Four small pumps need a common seat across the frame of a sprayer robot. 2,000 a year.

The datum is the robot's centre line, on the line through the two fixing points. These are M8 nuts in the rails' top slots, 210 mm to each side; the rails' outer faces are at 243 mm. The pumps stand on top, at 37 and 111 mm to each side. Each has a foot 56 mm long and 20 mm wide, lying fore and aft, with two M5 threads 20 mm before and behind the line, screwed from below. Behind the line, from 54 mm on, the hose ports hang down past the seat and must stay free.

A pump weighs 0.45 kg; count on jolts of three times its weight. Fitters handle the part with bare hands, and leaking spray liquid will wet it. Note that it is too long for our tumbler.

A flat strip does the job. Four pumps at three times their weight make 53 N, which bends the strip with 3.6 N m between the inner pumps. Across a pair of screw holes, 61 mm of width and 4 mm of thickness remain, so the stress is 22 MPa. That is little for 5052-H32 aluminium, which also stands the wet.

The strip is 72 mm wide: the 56 mm feet lie fully on it, and its edge at 36 mm stays 18 mm short of the hose ports. At 470 mm long it ends 8 mm inside the rails' outer faces.

Laser cutting needs no tool and makes outline and holes in one go: two of 9 mm for the rails, eight of 5.5 mm for the pumps. The corners have R 8. The edges are brushed on both faces, since the tumbler is too short, and the plate is powder coated.

The model, in CadQuery:

```python
"""Pump plate."""

import cadquery as cq

RAIL_Y = 210
PLATE_W = 72
PLATE_L = 470
PLATE_T = 4
PUMP_Y = (-111, -37, 37, 111)
PUMP_SCREW_X = (-20, 20)
EDGE_BREAK = 0.3  # on cut edges that a hand meets

PLATE_HOLES = {9: [(0, s * RAIL_Y) for s in (-1, 1)], 5.5: [(x, y) for y in PUMP_Y for x in PUMP_SCREW_X]}

plate = (
    cq.Workplane("XY")
    .box(PLATE_W, PLATE_L, PLATE_T, centered=(True, True, False))
    .edges("|Z")
    .fillet(8)
    .faces("<Z or >Z")
    .edges()
    .chamfer(EDGE_BREAK)
)
for diameter, at in PLATE_HOLES.items():
    plate = plate.faces(">Z").workplane(origin=(0, 0, 0)).pushPoints(at).hole(diameter)

result = plate
```
